The robot's brake release button sits in a port on the underside of its base. Design the plate that closes the port and carries the button.

All sizes are from the port's axis. The port is 36 mm across, in a flat seat 68 mm across. The seat has a groove of 44 mm mean diameter with a 2 mm O-ring. It also has six M3 threads, 6 mm deep, on a 57 mm circle; the screws are M3×8 with cap heads.

The button has an M22 thread 12 mm long. Outside it has a 34 mm collar with its own seal ring; inside it takes a nut 4 mm thick and 27 mm across flats. A thumb presses it with about 50 N. The underside is hosed down daily and must stay tight to IP67. Yearly need: 500.

This is a flat disc with seven holes, so laser cutting makes it complete and needs no tool. Stainless 304 stands the daily hosing without paint, which would spoil the two sealing faces.

The disc is 66 mm across and leaves 1 mm all round in its seat. The centre hole is 22.3 mm for the M22 thread, and six 3.4 mm holes lie on the 57 mm circle, outside the O-ring.

The screws settle the thickness. A sheet of 1.5 mm would let an M3×8 reach 6.5 mm into a thread only 6 mm deep, so it would bottom before it clamps. At 3.04 mm the screw engages 5 mm. The plate is then also stiff enough to press the ring evenly between screws 28.5 mm apart, and it leaves ample thread for the button's nut.

The part in CadQuery (millimetres):

```python
"""Button plate."""

import cadquery as cq

CLEAR = {3: 3.4, 4: 4.5, 5: 5.5, 6: 6.6}

PLATE_D = 66
PLATE_T = 3.04
PLATE_SCREWS_PCD = 57
BUTTON_D = 22
hole_d = BUTTON_D

result = (
    cq.Workplane("XY")
    .circle(PLATE_D / 2)
    .circle(hole_d / 2 + 0.15)
    .polarArray(PLATE_SCREWS_PCD / 2, 30, 360, 6)
    .circle(CLEAR[3] / 2)
    .extrude(PLATE_T)
)
```
